A slack low-voltage wire is led past a transformer's pole and tied so that it can't rub on earthed steel. Design the insulator that it is tied to.

- It sits on an M12 stud that stands out from a flat steel plate, held by a washer 24 mm across and a nut.
- The wire is 6 mm thick and lies across the stud's direction, at least 15 mm from the plate.
- The wire may go round either side, and must not be cut or chafed by an edge.
- 240 V to earth, in rain and dirt: at least 20 mm along the surface from wire to steel.
- The wire is never tensioned; only its own weight and the wind pull on it.
- It must stand decades of sun. 500 a year.

Sun and surface leakage rule here, and the load is slight. Glazed porcelain doesn't age in the sun, and rain washes it clean. Plastics would be lighter, but can craze and track.

The body is a spool 52 mm across and 42 mm long. A groove in the middle narrows to 42 mm, and its bottom is rounded to 4 mm so that a 6 mm wire settles there, 21 mm from the plate. Its mouth is rounded to 4 mm and the ends to 5 mm, since sharp edges chip and chafe. From the groove to the plate the surface path is about 25 mm.

The bore is 14 mm for a 12 mm stud. Porcelain shrinks unevenly in the kiln, and a stud that wedged in the bore could split it. Both ends are alike, so it can't be fitted the wrong way round.

It is a plain round shape, turned from an extruded blank before firing, so it needs no mould.

The part in CadQuery (millimetres):

```python
"""Spool insulator."""

import cadquery as cq

SPOOL_L = 42

# corners (r, z) of the section to revolve about Z
points = [(7, 0), (26, 0), (26, 15), (19, SPOOL_L / 2), (26, SPOOL_L - 15), (26, SPOOL_L), (7, SPOOL_L)]

part = cq.Workplane("XZ").polyline(points).close().revolve(360, (0, 0, 0), (0, 1, 0))

# outer rims
part = part.faces("<Z or >Z").edges(cq.selectors.RadiusNthSelector(-1)).fillet(5)

# groove: both shoulders and the waist
part = (
    part.edges("%CIRCLE")
    .filter(lambda e: 14 < e.Center().z < SPOOL_L - 14)
    .fillet(4)
)

result = part
```
